One brake pedal pulls two rear drum brakes, and their linings never wear alike. We need the small link between them that gives both the same pull. 50 a year.

Datum is the pedal's cross pin, 9.9 mm in diameter. The link turns on it in the pedal's plane, between the pedal's side and a keeper pin, which leave 7.5 mm. Two cables run rearward from it, parallel, 20 mm above and 20 mm below the pin. Each cable's end fitting needs a 6 mm hole. Relative to the pedal the link swings about 35° as the pedal goes down.

A hard foot in an emergency puts 3.9 kN on the pin. The place is under the floor, wet and dusty.

The link is a flat S355 plate, laser-cut and zinc-plated against the wet. It is 6 mm thick, which leaves 1.5 mm of play beside the keeper pin.

The pivot hole is 10.2 mm, free on the 9.9 pin. The cable holes are 20 mm above and below it, so equal levers give equal pulls while the link stands square to the cables. I set them 8 mm rearward of the pivot, on the side the cables pull toward. The pull then steadies the link instead of tipping it over. The price is that the pulls part when the link leans: if one cable has to move 5 mm further than the other, the link leans 7°, its levers become 20.8 and 18.8 mm, and the less worn brake gets 11% more pull. The brakes are self-adjusting, and their ratchets must keep that difference down as the linings wear. The cables are set at fitting, so that the link stands square to them with the brakes on. If it leans later, look for a stuck ratchet before touching the cables.

Each cable takes 1.95 kN, which makes 39 N·m at the pivot. The plate is about 30 mm deep there, less the hole, and sees some 50 MPa. The pin presses on its hole with 3,900 / (9.9 × 6) = 66 MPa. Six millimetres of steel remain behind each cable hole.

The front edge narrows to a blunt, rounded point, since the load is carried round the pivot.

CAD program (build123d, mm):

```python
"""Equaliser."""

import math
from build123d import *

CABLE_SPREAD = 20
EQUALISER_REACH = 8
SIDES = (-1, 1)
Z = Vector(0, 0, 1)
CUT = Mode.SUBTRACT


def sin(a):
    return math.sin(math.radians(a))


def tan(a):
    return math.tan(math.radians(a))


def aim(at, z=Z, x=None):
    return Plane(origin=at, z_dir=z, x_dir=x).location


def rounded_path(corners, radii, closed):
    """Lines and arcs through the corners, each rounded by its radius."""
    spans = []
    for k, (p, r) in enumerate(zip(corners, radii)):
        if r:
            a, b = (corners[k - 1] - p).normalized(), (corners[(k + 1) % len(corners)] - p).normalized()
            half = a.get_angle(b) / 2
            spans.append((p + a * (r / tan(half)), p + (a + b).normalized() * (r / sin(half) - r), p + b * (r / tan(half))))
        else:
            spans.append((p, None, p))
    edges = []
    for k, (start, middle, end) in enumerate(spans):
        if middle is not None:
            edges.append(Edge.make_three_point_arc(start, middle, end))
        following = spans[(k + 1) % len(spans)][0]
        if (closed or k < len(spans) - 1) and (following - end).length > 1e-6:
            edges.append(Edge.make_line(end, following))
    return Wire(edges)


def outline(points):
    """A sketch through (x, y) or (x, y, corner radius)."""
    if sum(a[0] * b[1] - b[0] * a[1] for a, b in zip(points, [*points[1:], points[0]])) < 0:
        points = points[::-1]
    return Face(rounded_path([Vector(p[0], p[1]) for p in points], [p[2] if len(p) > 2 else 0 for p in points], True))


def slab(sketch, low, high, plane=Plane.XY, mode=Mode.ADD):
    face = outline(sketch) if isinstance(sketch, list) else sketch
    extrude(plane.offset(low) * face, high - low, dir=plane.z_dir, mode=mode)


def pegs(d, spots, long, along=Z, mode=Mode.ADD):
    with Locations(*(aim(Vector(*p), along) for p in spots)):
        Cylinder(d / 2, long, align=(Align.CENTER, Align.CENTER, Align.MIN), mode=mode)


def holes(d, spots, deep, along=Z):
    pegs(d, spots, deep, along, CUT)


EYE_W = 6

x, y = EQUALISER_REACH, CABLE_SPREAD
with BuildPart() as part:  # shares the pull between the two brakes
    slab([(x + 9, -y - 9, 8), (x + 9, y + 9, 8), (x - 9, y + 9, 8), (-15, 0, 20), (x - 9, -y - 9, 8)], -EYE_W / 2, EYE_W / 2)
    holes(10.2, [(0, 0, -EYE_W / 2)], EYE_W)
    holes(6, [(x, s * y, -EYE_W / 2) for s in SIDES], EYE_W)

result = part.part
```
